At each end of a vacuum interrupter a steel cap closes a ceramic tube. This piece lies between them: it seals, centres cap and tube on each other, and screens the joint's edges from the electric field inside.

Measured from the tube's end face: the tube is 130 mm outside and has a seat 118 mm across and 15 mm deep, then a 117 mm bore. Its end is flat between 120 and 129 mm. The cap's rim, 126 mm outside and 123 mm inside, stands edge-on above it.

At one end a bellows 62 mm across runs through the middle, and a moving hood comes within 33 mm of the end face. The bottle sees 185 kV impulses. It is assembled at about 800 °C, where the ceramic has grown by 8 millionths per kelvin. We build 6,000 bottles a year, so 12,000 pieces.

Steel and ceramic shrink by different amounts after the furnace, so something soft must lie between them. I choose 1 mm oxygen-free copper sheet, drawn, pierced and trimmed.

The flange is 129 mm across. Below it a register of 117 mm enters the tube's seat with 1 mm of play. Copper outgrows the ceramic by about that much at 800 °C, so the two centre themselves hot. A step 0.3 mm high, coined at 122.8 mm, centres the cap's rim.

The bend between register and flange has a radius of only 1 mm on the tube's side, because the edge of the seat is bevelled by no more than that, from 118 to 120 mm. Once the register fills the seat, a 2 mm bend rides on that edge and holds the flange up by at least 2 - √(2² - 1²) = 0.27 mm, too wide a gap for the braze to seal. A 1 mm bend ends where the bevel does, so the flange lies flat on the ceramic. It is too tight to draw in one go, so it is struck afterwards, in the same press stroke that coins the step.

The body narrows to 109 mm at a depth of 22 mm, away from the ceramic, and screens the brazed corner behind it. Its lip turns back by 7 mm and then inwards to a 78 mm mouth. That hides the cut edge from the field and leaves 8 mm round the bellows. The outer bends have a 4 mm radius, for the same field.

The model, in build123d:

```python
"""End shield."""

from build123d import *

PLAY = 0.2  # at punched and moulded faces
HOT_PLAY = 1  # what copper outgrows the ceramic by in the furnace
TUBE_SEAT_D = 118
SEAT_BEVEL = 1  # on the edge of the tube's seat; a larger bend there would hold the flange off the ceramic
REGISTER_D = TUBE_SEAT_D - HOT_PLAY  # on the shields, which centre the tubes
SEAM_D = 129
CAP_D = 126
SHEET = 1.5
SHIELD_T = 1
END_D, END_H, END_R, REGISTER_H = 109, 22, 4, 4
CURL_D, CURL_H, END_MOUTH = 88, 7, 78
COIN_D, COIN_H = CAP_D - 2 * SHEET - PLAY, 0.3  # a step on each end shield centres the cap's rim
END_SHIELD = [(END_MOUTH / 2, CURL_H - END_H), (CURL_D / 2, CURL_H - END_H, 2 * SHIELD_T), (CURL_D / 2, -END_H, END_R),
              (END_D / 2, -END_H, END_R), (REGISTER_D / 2, -REGISTER_H, END_R), (REGISTER_D / 2, 0, SEAT_BEVEL), (SEAM_D / 2, 0)]


def outline(rows):
    """A line through the rows, rounded where a row has a radius."""
    with BuildLine(mode=Mode.PRIVATE) as line:
        FilletPolyline([row[:2] for row in rows], radius=[row[2] if row[2:] else 0 for row in rows[1:-1]])
    return line.wire()


def sheet_ring(rows, thickness):
    """A round piece of sheet of even thickness."""
    face = outline(rows)
    with BuildPart() as ring:
        with BuildSketch(Plane.XZ):
            make_face(face.offset_2d(thickness, side=Side.LEFT).edges())
        revolve(axis=Axis.Z)
    return ring.part


rows = END_SHIELD

with BuildPart() as shield:
    add(sheet_ring(rows, SHIELD_T))
    with BuildSketch(Plane.XY.offset(SHIELD_T)):  # coined land for the cap's rim
        Circle(SEAM_D)
        Circle(COIN_D / 2, mode=Mode.SUBTRACT)
    extrude(amount=-COIN_H, mode=Mode.SUBTRACT)

result = shield.part
```
